- Joins a spray boom to a robot's lift arm. Two lugs straddle each arm's end, and a pin passes through both.
- Datum: the boom's axis; x to the rear, y up, mm.
- Boom: a round tube of 75, which passes through the lug and is welded to it.
- Pin: 16 mm, at (−83.2, −114.1).
- A square spray pipe of 16 runs parallel to the boom at (0, −68) and must not be touched. Its nozzles end at y = −112, and those beside the lug must not be the first to hit a clod.
- Load: 150 kg on the two pins. Allow for one lug taking all of its side, doubled by jolts: 1,470 N.
- Outdoors, wet with spray.
- 40 a year.

A flat plate holds tube and pin in one piece, so I cut it by laser from 6 mm S355 and weld it to the boom. The load is small for it: 1,470 N on a 16 mm pin presses with 1,470 / (16 × 6) = 15 MPa.

The outline wraps a circle of 95 round the tube and one of 40 round the pin. That leaves nearly 10 mm of ring for the weld and about 12 mm round the pin's hole. The tube's hole is 75.4, so the lug slides along the boom to its place; the pin's is 16.3.

Toward the spray pipe the edge is hollowed to a radius of 16 about the pipe's centre, which keeps 6 mm from its corners. The pin's eye reaches down to y = −134, 22 lower than the nozzles and ahead of them, so it meets a clod before the nozzles beside it do.

The model, in CadQuery:

```python
"""Hitch lug. It is hollowed round the nozzle pipe, and reaches lower than the nozzles."""

import math
import cadquery as cq

PIVOT, ARM_L, ARM_ANGLE = (525, 115), 330, 8
LUG_T = 6
PIN_D = 16
HITCH = (PIVOT[0] + ARM_L * math.cos(math.radians(ARM_ANGLE)), PIVOT[1] + ARM_L * math.sin(math.radians(ARM_ANGLE)))
BOOM_AT = (935, 275)
BOOM_D = 75
PIPE_DROP = 68


def sind(angle):
    return math.sin(math.radians(angle))


def cosd(angle):
    return math.cos(math.radians(angle))


def polar(r, angle, centre=(0, 0)):
    return (centre[0] + r * cosd(angle), centre[1] + r * sind(angle))


def band(circles):
    """What a band encloses that runs counter-clockwise round circles (x, y, radius); a negative radius presses it in."""
    normals = [
        math.degrees(math.atan2(b[1] - a[1], b[0] - a[0]) - math.acos((a[2] - b[2]) / math.dist(a[:2], b[:2])))
        for a, b in zip(circles, circles[1:] + circles[:1])
    ]
    outline = cq.Workplane("XY").moveTo(*polar(circles[0][2], normals[-1], circles[0]))
    for k, (x, y, r) in enumerate(circles):
        start, end, after = normals[k - 1], normals[k], circles[(k + 1) % len(circles)]
        sweep_angle = (end - start) % 360 - 360 * (r < 0)
        outline = outline.threePointArc(
            polar(r, start + sweep_angle / 2, (x, y)), polar(r, end, (x, y))
        ).lineTo(*polar(after[2], end, after))
    return outline.close()


PIN_HOLE = PIN_D + 0.3
HITCH_PIN = (HITCH[0] - BOOM_AT[0], HITCH[1] - BOOM_AT[1])  # from the boom's axis
BOOM_HOLE = BOOM_D + 0.4
shape = band([(0, 0, BOOM_D / 2 + 10), (*HITCH_PIN, 20), (0, -PIPE_DROP, -16)])

result = (
    shape
    .moveTo(0, 0).circle(BOOM_HOLE / 2)
    .moveTo(*HITCH_PIN).circle(PIN_HOLE / 2)
    .extrude(LUG_T)
)
```
